- Turns a small gearmotor's rotation into a 14 mm stroke for a display automaton.
- Datum: centre of the face away from the motor, on the shaft's axis. The motor's front lies 10 mm behind it and has a bush 4 mm in diameter standing 0.8 mm proud. From 3 mm below the axis, the motor's clamp reaches 1.4 mm in front of it.
- Shaft: 2.98 mm in diameter with a flat, 2.5 mm across it, reaching to the datum face.
- A crank pin with a 2.46 mm shank stands on the datum face; its load acts about 3 mm in front.
- Torque 22 mN·m rated, 75 mN·m stalled, which is 11 N at the pin. Speed 24 to 34 rpm.
- Room: 13 mm from the axis to the cover below.
- It must slide along the shaft to set end play, and be fixed from below with the pin at its lowest.
- Dry, closed box; 600 a year.

A 14 mm stroke sets the pin at 7 mm radius. The disc is 20 mm across, which leaves 1.75 mm of metal outside the 2.5 mm pin hole and 3 mm of air to the cover below. It is turned from free-cutting brass, with the pin hole and cross hole drilled afterwards.

The face is 3 mm thick, nearly all of it used as bonding length for the pin. Behind it is a hub 9 mm in diameter and 5 mm long, so the piece ends 1.2 mm from the motor's bush and 0.6 mm from its clamp. That leaves room to slide it when setting the play.

An M2 set screw in the hub bears on the shaft's flat, so the stall torque meets a shape and not just friction. A screw 3 mm long engages 2.5 mm of the hub's wall, about six threads. The screw is on the same side as the pin: with the pin at its lowest, the screw points down to the open cover. The ends are chamfered 0.3 mm.

CAD program (build123d, mm):

```python
"""Crank disc. Its face lies on z = 0 and its hub below; pin and set screw are at -y."""

from build123d import *

LEAD_IN = 0.3
FINE_EDGE = 0.2
SET_SCREW_D = 2
THROW = 7
DISC_D, DISC_T, HUB_D, HUB_L = 20, 3, 9, 5
PIN_HOLE = 2.5
SHAFT_D = 3
UP = (Align.CENTER, Align.CENTER, Align.MIN)
DOWN = (Align.CENTER, Align.CENTER, Align.MAX)

with BuildPart() as crank:
    Cylinder(DISC_D / 2, DISC_T, align=DOWN)
    Cylinder(HUB_D / 2, DISC_T + HUB_L, align=DOWN)
    Hole(SHAFT_D / 2)
    ends = crank.edges().group_by(Axis.Z)
    chamfer(ends[0] + ends[-1], LEAD_IN)
    with Locations((0, -THROW)):
        CounterSinkHole(PIN_HOLE / 2, PIN_HOLE / 2 + FINE_EDGE, counter_sink_angle=90)
    with Locations(Plane((0, 0, -DISC_T - HUB_L / 2), z_dir=(0, -1, 0))):
        Cylinder(SET_SCREW_D / 2, HUB_D, align=UP, mode=Mode.SUBTRACT)

result = crank.part
```
